A satellite receiver rides on a mast at the tail of our drone. The mast folds aft by 90°, and must lock upright and folded. Design the fixed foot it turns on. We build 100 a year.

Datum is the fold axis, which runs across the aircraft. The mast is two plates, 2 mm thick and 10 mm apart inside. A 5.95 mm pin on the axis joins them. Whether upright or folded, their lower edges near the axis lie 7 mm below it. Between them a sprung 4 mm cross pin sits 11 mm from the axis, above it when upright, and can be lifted 3.5 mm.

The foot fastens to the front of an upright bracket, whose face is 8 mm aft of the axis and reaches from 9.5 to 26.5 mm below it. The bracket has M3 clearance holes 18 mm below the axis, 12 mm either side of the middle.

Worst load: 20 N at the receiver's top, 197 mm up. Outdoor use.

The foot is a pivot, a latch and two end stops, and their positions depend on each other. I mill all of them into one block of 6061 aluminium.

The lower body is 32 mm wide, 20 mm deep and 18 mm high. Its top lies 7 mm below the axis, so the mast plates land on it both upright and folded. Two M3 threads, 8 mm deep, enter its rear face.

Above it stands a tongue with a round top of 12 mm radius. It is 9.6 mm thick, which leaves 0.2 mm on either side between the plates, and has a 6 mm hole for the pin. Two notches, 4.1 mm wide, point up and aft. They are 3 mm deep, so the latch pin sinks past its middle, and the 3.5 mm lift frees it.

A 20 N push puts 20 × 197 / 11 = 358 N on a notch's side. The round pin bears on it only from the notch's floor to the pin's middle, 2 mm, so it takes 19 MPa over 2 × 9.6 mm. Pushed forward, the foot tips about its lower edge, 7 mm below the screws: 20 × 222 / 7 = 634 N, about 317 N each.

CAD program (FreeCAD, mm):

```python
"""Mast foot. The origin is on the fold axis, in the middle of the foot; x points aft, y up and z across the aircraft."""

import FreeCAD as App
import Part
from FreeCAD import Vector

PIN_HOLE = 6
RAIL_Z = 439
RAIL_END = 182
MAST_Y, MAST_Z, MAST_FOLD = 174, 457, 90
MAST_GAP = 10
MAST_W = 14
MAST_FOOT_W, MAST_FOOT_H, MAST_SCREW_X, QUADRANT_R = 32, 18, 12, 12
LATCH_R = 11
LATCH_D = 4
PITCH = {2: 0.4, 2.5: 0.45, 3: 0.5, 4: 0.7, 5: 0.8, 6: 1}
X = Vector(1, 0, 0)
Z = Vector(0, 0, 1)


def hole(part, d, at, way, depth, lead=0):
    """A hole from at along way in the part, with a chamfer at its mouth."""
    part = part.cut(Part.makeCylinder(d / 2, depth, at, way))
    if lead:
        part = part.cut(Part.makeCone(d / 2 + lead, d / 2, lead, at, way))
    return part


def blind_thread(part, d, at, way, depth):
    """A tapped hole whose core runs three pitches deeper."""
    part = hole(part, d, at, way, depth)
    return hole(part, d - PITCH[d], at, way, depth + 3 * PITCH[d])


h, back, r, n = MAST_W / 2, RAIL_END - MAST_Y, QUADRANT_R, LATCH_D / 2 + 0.05
t = MAST_GAP / 2 - 0.2

base = Part.makeBox(back + r, MAST_FOOT_H, MAST_FOOT_W, Vector(-r, -h - MAST_FOOT_H, -MAST_FOOT_W / 2))

lug = Part.Face(Part.Wire([
    Part.makePolygon([Vector(-r, 0, -t), Vector(-r, -h, -t), Vector(r, -h, -t), Vector(r, 0, -t)]).Edges[i]
    for i in range(3)
] + [Part.Arc(Vector(r, 0, -t), Vector(0, r, -t), Vector(-r, 0, -t)).toShape()])).extrude(Z * (2 * t))

inner, outer = LATCH_R + 0.05, r + n
notch = Part.Face(Part.Wire([
    Part.Arc(Vector(inner, n, -t - 1), Vector(inner - n, 0, -t - 1), Vector(inner, -n, -t - 1)).toShape(),
    Part.LineSegment(Vector(inner, -n, -t - 1), Vector(outer, -n, -t - 1)).toShape(),
    Part.LineSegment(Vector(outer, -n, -t - 1), Vector(outer, n, -t - 1)).toShape(),
    Part.LineSegment(Vector(outer, n, -t - 1), Vector(inner, n, -t - 1)).toShape(),
])).extrude(Z * (2 * t + 2))
for way in (90, 90 - MAST_FOLD):  # notches for upright and folded
    lug = lug.cut(notch.rotated(Vector(0, 0, 0), Z, way))

foot = base.fuse(lug).removeSplitter()
foot = hole(foot, PIN_HOLE, Vector(0, 0, t), -Z, MAST_GAP, lead=0.3)
for s in (1, -1):
    foot = blind_thread(foot, 3, Vector(back, RAIL_Z - MAST_Z, s * MAST_SCREW_X), -X, 8)

result = foot
Part.show(result)
```
